- Closes the open underside of a robot's cast base, so that dust and splashes stay away from the cables above it.
- The base has a round recess underneath, 273 mm across and 8 mm deep, measured up from the floor.
- In the recess's face are eight M5 threads on a 256 mm circle, the first at 22.5° and the rest at 45° steps.
- Nothing, screw heads included, may touch the floor on which the base stands.
- It carries only its own weight, and is taken off to reach the cable way.
- 1,000 a year.

Nothing loads this cover, so flat steel sheet does. It is DC01, 2 mm thick, laser cut, tapped and painted.

The disc is 272 mm across, which leaves 0.5 mm all round in the recess. Eight 5.5 mm holes match the threads. The screws stand about 100 mm apart, close enough for a thin plate to lie down on a bead of liquid gasket. That bead also sticks the plate to the base, and the 0.5 mm gap lets no lever in behind it, so a plate with the eight holes alone would have nothing to start it off. This one has two M5 threads as well, on the same 256 mm circle at 0° and 180°, and the bead is kept inside them. Once the eight screws are out, two of them, driven in there, push the plate off the recess's face.

Thickness is settled by the recess. Of its 8 mm, the plate takes 2 and a button head 2.75, so 3.25 mm of air stays above the floor. The plate weighs about 0.9 kg, and one person can hold it up while starting the screws.

CAD program (build123d, mm):

```python
"""Floor plate. z = 0 is its upper face, which lies on the recess's face, 8 mm above the floor; z points down."""

import math
from collections import namedtuple
from build123d import *

Thread = namedtuple("Thread", "pitch clear head key")
METRIC = {3: Thread(0.5, 3.4, 5.5, 2.5), 4: Thread(0.7, 4.5, 7, 3), 5: Thread(0.8, 5.5, 8.5, 4), 6: Thread(1, 6.6, 10, 5),
          8: Thread(1.25, 9, 13, 6), 10: Thread(1.5, 11, 16, 8), 12: Thread(1.75, 13.5, 18, 10), 16: Thread(2, 17.5, 24, 14)}
Bolts = namedtuple("Bolts", "size circle angles")


def spaced(count, start=0):
    return [start + k * 360 / count for k in range(count)]


def polar(radius, angle):
    return radius * math.cos(math.radians(angle)), radius * math.sin(math.radians(angle))


def ring(face, bolts):
    return [face * Pos(*polar(bolts.circle / 2, a)) for a in bolts.angles]


FLOOR_D, FLOOR_T, FLOOR_BOLTS = 272, 2, Bolts(5, 256, spaced(8, 22.5))
JACKING_THREADS = Bolts(5, FLOOR_BOLTS.circle, spaced(2))  # two of the plate's own screws push it off here; the liquid gasket keeps inside them


def round_holes(points, d):
    """Holes into the sketch in hand."""
    with Locations(*points):
        Circle(d / 2, mode=Mode.SUBTRACT)


def floor_plate_outline():
    with BuildSketch() as flat:
        Circle(FLOOR_D / 2)
        round_holes(ring(Location(), FLOOR_BOLTS), METRIC[5].clear)
    return flat.sketch


with BuildPart() as plate:
    extrude(floor_plate_outline(), amount=FLOOR_T)
    with Locations(*ring(Location(), JACKING_THREADS)):  # drilled and tapped after cutting; threads are plain
        Hole(JACKING_THREADS.size / 2)

result = plate.part
```
